A drone's propeller motor needs its spindle. Heights count up from the lower face of the lower bearing: two ball bearings of 12 mm bore sit at 0 to 8 and 27 to 35 mm, with a loose spacer between their inner rings, and the aluminium rotor bell stands on the upper ring from 35 to 52 mm, bored 11.97 mm. The propeller hub above has a pocket, 18 mm across and 3 mm deep, that must be centred on the spindle. Below the lower bearing there is a well 22 mm wide and 8 mm deep. The bell pulls upwards with 255 N at up to 3,900 rpm, and its torque goes straight to the propeller hub. Rings, spacer and bell must be held together without play. Damp air reaches it, and 360 are made a year.

Thrust has to travel from the bell down to the lower bearing, so the shaft works as a tie rod. A head 17.94 mm across and 2.5 mm high sits on the bell, and the lower end has an M5 thread 12 mm deep for a screw and washer. Tightening that screw clamps bell, both inner rings and spacer in one stack. The shaft ends 0.3 mm inside the lower bearing, so the washer bears on the ring and not on the shaft.

The same head centres the propeller hub, with 0.06 mm of play in its pocket.

I turn it from stainless 420, harden it to 34 HRC and grind the running length to 12.005 mm. That is a light press in the bearings and 0.035 mm of interference in the bell. If the ground length ran right up to the head, the grinding wheel would leave a radius of some 0.2 mm there, and the edge of the bell's bore would ride on it, up to 0.2 mm short of seating flat under the head. So the wheel runs out in an undercut right below the head, 2 mm wide and 0.3 mm deep, whose own 0.2 mm corners stay clear of the bore. The bell keeps its press on 15 of its 17 mm, and the 11.4 mm left in the undercut has seven times the screw's section. Stress is no issue: tightened to 3 N m, the M5 screw pulls about 3 N m / (0.2 × 5 mm) = 3 kN, twelve times the thrust. Over its 14.2 mm² that is 211 MPa, or 229 MPa with all of the 255 N on top, and a stainless screw of class 70 yields at 450 MPa.

The part in CadQuery (millimetres):

```python
"""Motor shaft, head up. The lower face of the lower bearing, from which the brief counts, is at z = 36."""

import cadquery as cq

LEAD_IN = 0.5
PITCH = {3: 0.5, 4: 0.7, 5: 0.8, 6: 1.0, 8: 1.25}
HUB_TOP_Z = 71
BEARING_BORE = 12
BEARING_W = 8
BEARING_ZS = (36, HUB_TOP_Z - BEARING_W)
BELL_TOP_Z = 88
SHAFT_HEAD_D = 18
SHAFT_HEAD_T = 2.5
SHAFT_THREAD = 12


def tapped(body, face, m, depth):
    """A blind thread, drilled three pitches deeper."""
    body = body.faces(face).workplane().hole(m, depth)
    return body.faces(face).workplane().hole(m - PITCH[m], depth + 3 * PITCH[m])


SHAFT_D = BEARING_BORE + 0.005  # k5
SHAFT_HEAD_R, SHAFT_Z = SHAFT_HEAD_D / 2 - 0.03, BEARING_ZS[0] + 0.3
UNDERCUT_W, UNDERCUT_DEPTH, UNDERCUT_ROUND = 2, 0.3, 0.2  # the grinding wheel runs out in it, so that the bell seats flat under the head

r, head, top = SHAFT_D / 2, SHAFT_HEAD_R, BELL_TOP_Z + SHAFT_HEAD_T
shaft = (
    cq.Workplane("XZ")
    .polyline([
        (0, SHAFT_Z),
        (r - LEAD_IN, SHAFT_Z),
        (r, SHAFT_Z + LEAD_IN),
        (r, BELL_TOP_Z - UNDERCUT_W),
        (r - UNDERCUT_DEPTH, BELL_TOP_Z - UNDERCUT_W),
        (r - UNDERCUT_DEPTH, BELL_TOP_Z),
        (head, BELL_TOP_Z),
        (head, top - LEAD_IN),
        (head - LEAD_IN, top),
        (0, top),
    ])
    .close()
    .revolve(360, (0, 0, 0), (0, 1, 0))
)
# both corners at the bottom of the undercut
shaft = shaft.edges(cq.selectors.RadiusNthSelector(1)).fillet(UNDERCUT_ROUND)
shaft = tapped(shaft, "<Z", 5, SHAFT_THREAD)

result = shaft
```
